We need the side member that joins a robot's boom to its shoulder pivot and to the lift actuator. It lies on the right face of a 50 mm square boom tube, 25 mm from the boom's centreline. Take the pivot as datum, x forward, z up.

- Pivot: a bush of 28 mm outside diameter at (0, 0), with a flange 35 mm across and 1.5 mm thick on the outer side. The fixed post's face is 34.7 mm from the centreline, and the post reaches 27 mm to the front and rear of the pivot and 27 mm above it.
- Actuator pin: 12 mm, at (93, 68). It brings 2.5 kN, 3.3 kN at peak.
- Root block, M5 threads: (-13, 17), (-13, -17), (-10, -60).
- Cross bars above and below the tube, M5 threads: x 106 and 118, z ±31.
- Brace, M4 threads: (35, -30), (35, -62).

The boom swings up 90°, and a fixed foot lies 95 mm below the pivot. It works outdoors. We build 200 a year.

The plate has to carry the actuator's force from a pin 115 mm off the pivot into the tube, within the 9.7 mm between tube and post. The bush flange takes 1.5 mm of that, so 8 mm is the thickest round size that leaves running room. That room is 0.2 mm, and rolled plate can be 0.3 mm too thick, so I buy plate milled to 8 ±0.1 mm.

In 8 mm 6061-T6 the 12 mm pin hole sees 3,300 / (12 × 8) = 34 MPa, so the hole needs no bush. I mill the outline, both bores and the countersinks from plate in one clamping, which keeps pin and pivot true to each other. Black anodising protects it.

The outline follows the fixings: deep at the rear to reach the root block's lowest screw, forward to x = 128 round the cross bars, and up in a broad horn to the pin. The lower rear corner swings at no more than 79 mm from the pivot, clear of the foot. The root block's holes are countersunk, because heads would strike the post, and the cross bars' holes match them. The M4 holes are plain, as their heads swing clear of the post. The bush is pressed in after the root block's screws, because its flange laps over the heads at (-13, ±17). Both bores have 0.5 mm lead-ins.

The model, in build123d:

```python
"""Right cheek."""

from collections import namedtuple
from build123d import *

CLEARANCE = {2: 2.4, 2.9: 3.4, 3: 3.4, 4: 4.5, 5: 5.5, 6: 6.6, 8: 9, 10: 11}
SUNK_HEAD = 2.24  # ISO 10642 head, in thread diameters
LEAD_IN = 0.5
WAYS = {"+X": Rot(0, 90, 0), "-X": Rot(0, -90, 0), "+Y": Rot(-90, 0, 0), "-Y": Rot(90, 0, 0), "+Z": Rot(0, 0, 0), "-Z": Rot(180, 0, 0)}
HERE = Location()
SIDES = (-1, 1)
CUT = Mode.SUBTRACT
Screws = namedtuple("Screws", "kind m length grip places")


def at(x, y, z, way="+Z"):
    return Pos(x, y, z) * WAYS[way]


def both_sides(y, points):
    """Places on the two faces y off the middle, pointing outward."""
    return [at(x, side * y, z, "+Y" if side > 0 else "-Y") for side in SIDES for x, z in points]


def grid(us, vs):
    return [(u, v) for u in us for v in vs]


BOOM = 50
CHEEK_T = 8
CRANK = (93, 68)
CRANK_R = 16
PIN_D = 12
BUSH_D = 28
CHEEK_OUT = BOOM / 2 + CHEEK_T
SADDLE_X = 112
SADDLE_H = 12
BRACE_X = 35
ROOT_SCREWS = Screws("Sunk", 5, 20, CHEEK_T, both_sides(BOOM / 2, [(-13, 17), (-13, -17), (-10, -60)]))
SADDLE_SCREWS = Screws("Sunk", 5, 20, CHEEK_T, both_sides(BOOM / 2, grid((SADDLE_X - 6, SADDLE_X + 6), ((BOOM + SADDLE_H) / 2, -(BOOM + SADDLE_H) / 2))))
BRACE_SCREWS = Screws("Button", 4, 16, CHEEK_T, both_sides(BOOM / 2, grid([BRACE_X], (-30, -62))))


def outline(*corners):
    """A polygon; a corner's third number is its radius."""
    points = [c[:2] for c in corners]
    clockwise = sum(a[0] * b[1] - b[0] * a[1] for a, b in zip(points, points[1:] + points[:1])) < 0
    with BuildSketch(mode=Mode.PRIVATE) as sketch:
        Polygon(*(points[::-1] if clockwise else points), align=None)
        for u, v, radius in (c for c in corners if len(c) > 2 and c[2]):
            fillet(sketch.vertices().sort_by_distance((u, v, 0))[0], radius)
    return sketch.sketch


def along_y(sketch, y0, y1, mode=Mode.ADD):
    """Extrudes a sketch drawn in (x, z)."""
    extrude(Plane.XZ.offset(-y0) * sketch, amount=y1 - y0, dir=(0, 1, 0), mode=mode)


def turned(*corners, places=(HERE,), mode=Mode.ADD):
    """Revolves a half section (radius, z) about the z axis of each place; a corner's third number is its chamfer."""
    spots, points = [Vector(c[0], 0, c[1]) for c in corners], []
    for k, corner in enumerate(corners):
        beside = (spots[k - 1], spots[(k + 1) % len(spots)])
        points += [spots[k] + (other - spots[k]).normalized() * corner[2] for other in beside] if len(corner) > 2 else [spots[k]]
    solid = Solid.revolve(Face(Wire.make_polygon(points)), 360, Axis.Z)
    add([solid.moved(place) for place in places], mode=mode)


def seats(d, depth, places):
    """Bores with a lead-in."""
    turned((0, 0), (d / 2 + LEAD_IN, 0), (d / 2, -LEAD_IN), (d / 2, -depth), (0, -depth), places=places, mode=CUT)


def drilled(screws, below=0.5):
    """The clearance holes of a set of screws, and countersinks for heads that lie up to so far below the face."""
    r, top, head = CLEARANCE[screws.m] / 2, screws.grip, SUNK_HEAD * screws.m / 2
    mouth = [(r, top - head + r), (head + below, top + below), (0, top + below)] if screws.kind == "Sunk" else [(r, top), (0, top)]
    turned((0, 0), (r, 0), *mouth, places=screws.places, mode=CUT)


side = -1

x, z = CRANK
with BuildPart() as plate:
    shape = outline((-41, -68, 8), (62, -68, 20), (128, -40, 10), (128, 42, 10), (x + 5, z + CRANK_R + 12, CRANK_R), (36, 30, 40), (-41, 30, 12))
    along_y(shape, side * BOOM / 2, side * CHEEK_OUT)
    seats(BUSH_D, CHEEK_T, both_sides(CHEEK_OUT, [(0, 0)]))
    seats(PIN_D, CHEEK_T, both_sides(CHEEK_OUT, [CRANK]))
    drilled(ROOT_SCREWS)
    drilled(SADDLE_SCREWS)
    drilled(BRACE_SCREWS)

result = plate.part
```
